Design the piston for a double-acting air cylinder with a 40.03 mm bore. Its front face is the datum and rests on the shoulder of a 15.97 mm rod, whose 11.93 mm spigot passes through. A flat-faced holder behind is drawn up by an M8 screw with 9.4 kN and clamps the piston to the shoulder.

It carries a two-way seal, 40 × 32 mm and 2.8 mm wide. An 11.5 × 1.5 mm O-ring must stop leakage along the spigot. The front face lands on a urethane ring, 22 to 32.8 mm across, with up to 4.5 kN. Guide bearings elsewhere take the side loads, so the piston itself should not touch the bore. Proof pressure is 1.5 MPa. Every millimetre of thickness lengthens the cylinder; stay below 9 mm.

Thickness is what costs here, so the piston is only 7.5 mm: 2 mm in front of the seal groove, a 3.5 mm groove, and 2 mm behind. The groove leaves the 2.8 mm seal some room to move, and its floor is 32 mm across. The stop ring lands almost entirely within that diameter, on solid metal and not on the thin front rim.

The outside is 39.7 mm, about 0.16 mm clear of the bore all round, so only the seal touches. Outside, groove and the 12 mm hole are turned in one chucking, which keeps that gap even.

A recess in the rear face, 14.4 mm across and 2 mm deep, squeezes the O-ring onto the spigot by nearly a fifth, and the holder closes it. The material is 6061-T6: at the shoulder the clamp bears on about 68 mm², or 9,400 / 68 = 140 MPa, which it carries without yielding.

The model, in FreeCAD:

```python
"""Piston."""

import FreeCAD as App
import Part
from FreeCAD import Vector

EDGE = 0.3  # broken edges and small lead-ins
ROD_CHAMFER = 0.5
PISTON_D = 39.7
PISTON_L = 7.5
SEAL_GROOVE_D, SEAL_GROOVE_AT, SEAL_GROOVE_W = 32, 2, 3.5
SPIGOT_HOLE = 12
GASKET_GROOVE_W = 2
GASKET_RECESS_D = 14.4


def half_section(*points):
    """The face of a round piece, from (diameter, z) corners."""
    corners = [Vector(d / 2, 0, z) for d, z in points]
    return Part.Face(Part.makePolygon(corners + corners[:1]))


groove_end = SEAL_GROOVE_AT + SEAL_GROOVE_W
recess_floor = PISTON_L - GASKET_GROOVE_W
piston = half_section(
    (SPIGOT_HOLE + 2 * ROD_CHAMFER, 0), (PISTON_D - 2 * ROD_CHAMFER, 0), (PISTON_D, ROD_CHAMFER),
    (PISTON_D, SEAL_GROOVE_AT), (SEAL_GROOVE_D, SEAL_GROOVE_AT), (SEAL_GROOVE_D, groove_end), (PISTON_D, groove_end),
    (PISTON_D, PISTON_L - ROD_CHAMFER), (PISTON_D - 2 * ROD_CHAMFER, PISTON_L),
    (GASKET_RECESS_D + 2 * EDGE, PISTON_L), (GASKET_RECESS_D, PISTON_L - EDGE),
    (GASKET_RECESS_D, recess_floor), (SPIGOT_HOLE, recess_floor), (SPIGOT_HOLE, ROD_CHAMFER),
).revolve(Vector(0, 0, 0), Vector(0, 0, 1), 360)

result = piston
Part.show(result)
```
